The front leg of a mobile hospital gantry needs a smooth outer skin that staff may step on with 150 kg. Distances run from the beam's centre on the floor. Under the skin lies a steel tread that slopes up by 0.17 toward the rear; its top is 145 mm high at 400 mm, with M5 threads on the centreline 380 and 760 mm further up the slope. The tread ends at 1,189 mm; from there to the body the leg's steel spine lies 35 mm below the level of the tread's top. In front the leg forks into two toes. Their steel reaches 350 mm from the centre and 454 mm to each side, with 40 mm rubber rests on its edges, over castors that sweep 67 mm about points at 412, ±400. The gantry's body begins at 1,268 mm. An 80 mm high bumper will be bonded round the foot. Flame-retardant, wiped with disinfectant; 60 a year.

One skin about 1 m square, 60 times a year, suits vacuum forming over a single mould; an injection tool that size would stand idle. I choose flame-retardant ABS, 3 mm thick, and paint it.

Over the tread the sheet carries nobody itself. Its top lies flat on the tread, so a foot presses it onto steel. The last 77 mm before the body have no tread under them, though, and 3 mm of ABS can't bear 150 kg there. So a block of the same ABS, 35 mm thick, 66 long and 84 wide, is bonded under the top on the centreline, 3 mm behind the tread, and stands on the spine. It is about as wide as the top is flat there. 150 kg, or 1,470 N, on its 5,544 mm² make under 0.3 N/mm²; ABS bears some 40. Two 6.6 mm holes on the centreline take M5 screws into the tread.

The sides lean inward from foot to top and run into it in a soft curve, which releases the mould and keeps the stretched wall even. The outline follows the fork, about 1,020 mm wide over the toes, and leaves room for castors and rubber rests. The lower edge stays 30 mm off the floor, and the rear edge ends 2 mm before the body. A closed groove, 6 wide and 1.2 deep, draws a line across the toes and leaves no gap for dirt.

The part in CadQuery (millimetres):

```python
"""Leg cover."""

import math
import cadquery as cq

WALL = 3
SEAM = 2
SKIRT, NOSE_X = 30, 1268
LEG_FOOT = [(505, 0), (490, 130), (370, 270), (265, 390), (310, 515), (480, 520), (620, 330), (720, 150), (850, 140), (1150, 138), (1290, 186), (1380, 280), (1420, 0)]
LEG_TOP = [(555, 0), (540, 140), (420, 290), (335, 390), (355, 455), (450, 455), (560, 300), (660, 90), (850, 62), (1150, 62), (1280, 22), (1350, 20), (1370, 0)]
LEG_ROWS = [(0, 0), (0.1, 0.55), (0.22, 0.82), (0.48, 0.955), (0.8, 0.995), (1, 1)]  # share of the way inward, and upward
LEG_X, LEG_Z, LEG_SLOPE = 400, 148, 0.17  # the leg's top plane
LEG_GROOVE, LEG_GROOVE_WIDE, LEG_GROOVE_DEEP, LEG_SCREWS = [(20, -385), (198, 0), (20, 385)], 6, 1.2, [(380, 0), (760, 0)]  # in that plane
LEG_BLOCK, LEG_BLOCK_WIDE, LEG_BLOCK_HIGH = (803, 869), 84, 35  # behind the tread, from and to along that plane; it stands on the spine
CLEAR = {3: 3.4, 4: 4.5, 5: 5.5, 6: 6.6, 8: 9, 10: 11, 12: 13.5, 16: 17.5}


def polar(r, angle):
    return r * math.cos(math.radians(angle)), r * math.sin(math.radians(angle))


LEG_PLANE = cq.Plane((LEG_X, 0, LEG_Z), (1, 0, LEG_SLOPE), (-LEG_SLOPE, 0, 1))


def loop(corners, per=3):
    """Points on the smooth closed curve (a cubic B-spline) that lies inside these corners."""
    n, out = len(corners), []
    for i in range(n):
        for t in (k / per for k in range(per)):
            weights = ((1 - t) ** 3, 3 * t**3 - 6 * t * t + 4, -3 * t**3 + 3 * t * t + 3 * t + 1, t**3)
            out.append(tuple(sum(w * corners[(i + j - 1) % n][a] for j, w in enumerate(weights)) / 6 for a in range(3)))
    return out


def faired(rows, count):
    """Rows at even steps, on fair curves that follow the given ones and never overshoot them."""
    steps = [math.dist(a, b) ** 0.5 for a, b in zip(rows, rows[1:])]
    rates = [[(v - u) / h for u, v in zip(a, b)] for a, b, h in zip(rows, rows[1:], steps)]
    slopes = [rates[0], *([2 * p * q / (p + q) if p * q > 0 else 0 for p, q in zip(a, b)] for a, b in zip(rates, rates[1:])), rates[-1]]
    out = []
    for i in range(count):
        s, k = i * sum(steps) / (count - 1), 0
        while k < len(steps) - 1 and s > steps[k]:
            s, k = s - steps[k], k + 1
        t, h = s / steps[k], steps[k]
        out.append([(1 + 2 * t) * (1 - t) ** 2 * a + t * (1 - t) ** 2 * h * p + t * t * (3 - 2 * t) * b + t * t * (t - 1) * h * q for a, b, p, q in zip(rows[k], rows[k + 1], slopes[k], slopes[k + 1])])
    return [out[0], *([(a + 2 * b + c) / 4 for a, b, c in zip(*near)] for near in zip(out, out[1:], out[2:])), out[-1]]


def net(section, rows, wall=0.0, count=30, per=3, shut=(False, False)):
    """The rings of points of a skin, moved in by wall along its normals. A shut end stays flat; past an open end the room inside runs on a little."""
    rings = [[cq.Vector(*p) for p in loop(section(*row), per)] for row in faired(rows, count)]
    if not wall:
        return rings
    n, middles, out = len(rings[0]), [sum(ring, cq.Vector()) * (1 / len(ring)) for ring in rings], []
    for i, ring in enumerate(rings):
        before, after = rings[max(i - 1, 0)], rings[min(i + 1, count - 1)]
        normals = []
        for j, p in enumerate(ring):
            along = sum((v.normalized() for v in (after[j] - p, p - before[j]) if v.Length), cq.Vector())
            normals.append((ring[(j + 1) % n] - ring[j - 1]).cross(along).normalized())
        out.append(normals)
    step = wall * math.copysign(1, sum(v.dot(p - middles[count // 2]) for v, p in zip(out[count // 2], rings[count // 2])))
    out = [[p - v * step for p, v in zip(ring, normals)] for ring, normals in zip(rings, out)]
    for end, closed in zip((0, -1), shut):
        ring = rings[end]
        inward = (ring[n // 3] - ring[0]).cross(ring[2 * n // 3] - ring[0]).normalized()
        inward = inward * math.copysign(1, inward.dot(middles[3 if end == 0 else -4] - middles[end]))
        depth = wall if closed else -math.copysign(0.5, wall)
        ways = [inward if closed else (q - p).normalized() for p, q in zip(ring, rings[1 if end == 0 else -2])]
        out[end] = [p + w * ((depth - inward.dot(p - middles[end])) / inward.dot(w)) for p, w in zip(out[end], ways)]
    return out


def lofted(rings):
    """A solid through rings of points."""
    wires = [cq.Wire.assembleEdges([cq.Edge.makeSpline(ring, periodic=True, parameters=list(range(len(ring) + 1)))]) for ring in rings]
    return cq.Workplane(obj=cq.Solid.makeLoft(wires))


def mirrored(half):
    return half + [(x, -y) for x, y in half[-2:0:-1]]


def leg_top(x):
    return LEG_Z + LEG_SLOPE * (x - LEG_X)


def leg_section(inward, upward):
    plan = [(a + (c - a) * inward, b + (d - b) * inward) for (a, b), (c, d) in zip(LEG_FOOT, LEG_TOP)]
    return [(x, y, 15 + upward * (leg_top(x) - 15)) for x, y in mirrored(plan)]


def skin(wall=0):
    """The outer body of the cover, or with a wall the room inside it."""
    return lofted(net(leg_section, LEG_ROWS, wall, 18, shut=(False, True)))


def leg_groove():
    (x0, _), (x1, _), (_, y) = LEG_GROOVE
    r = ((x1 - x0) ** 2 + y**2) / (2 * (x1 - x0))
    middle = x1 - r
    angle = math.degrees(math.atan2(y, x0 - middle))
    half = LEG_GROOVE_WIDE / 2
    outer_x, outer_y = polar(r + half, angle)
    inner_x, inner_y = polar(r - half, angle)
    tip_x, tip_y = polar(half, angle + 90)
    return (
        cq.Workplane(LEG_PLANE)
        .workplane(offset=-LEG_GROOVE_DEEP)
        .moveTo(middle + outer_x, -outer_y)
        .threePointArc((x1 + half, 0), (middle + outer_x, outer_y))
        .threePointArc((x0 + tip_x, y + tip_y), (middle + inner_x, inner_y))
        .threePointArc((x1 - half, 0), (middle + inner_x, -inner_y))
        .threePointArc((x0 + tip_x, -y - tip_y), (middle + outer_x, -outer_y))
        .close()
        .extrude(WALL)
    )


room = cq.Workplane("XY").box(NOSE_X - SEAM, 1400, 500 - SKIRT, centered=False).translate((0, -700, SKIRT))

# bonded under the top; drawn as one with it, 1 into the sheet
leg_block = (
    cq.Workplane(LEG_PLANE)
    .workplane(offset=-WALL - LEG_BLOCK_HIGH)
    .center(sum(LEG_BLOCK) / 2, 0)
    .box(LEG_BLOCK[1] - LEG_BLOCK[0], LEG_BLOCK_WIDE, LEG_BLOCK_HIGH + 1, centered=(True, True, False))
)

screw_holes = cq.Workplane(LEG_PLANE).workplane(offset=2).pushPoints(LEG_SCREWS).circle(CLEAR[6] / 2).extrude(-10)

result = skin().intersect(room).cut(skin(WALL)).union(leg_block).cut(leg_groove()).cut(screw_holes)
```
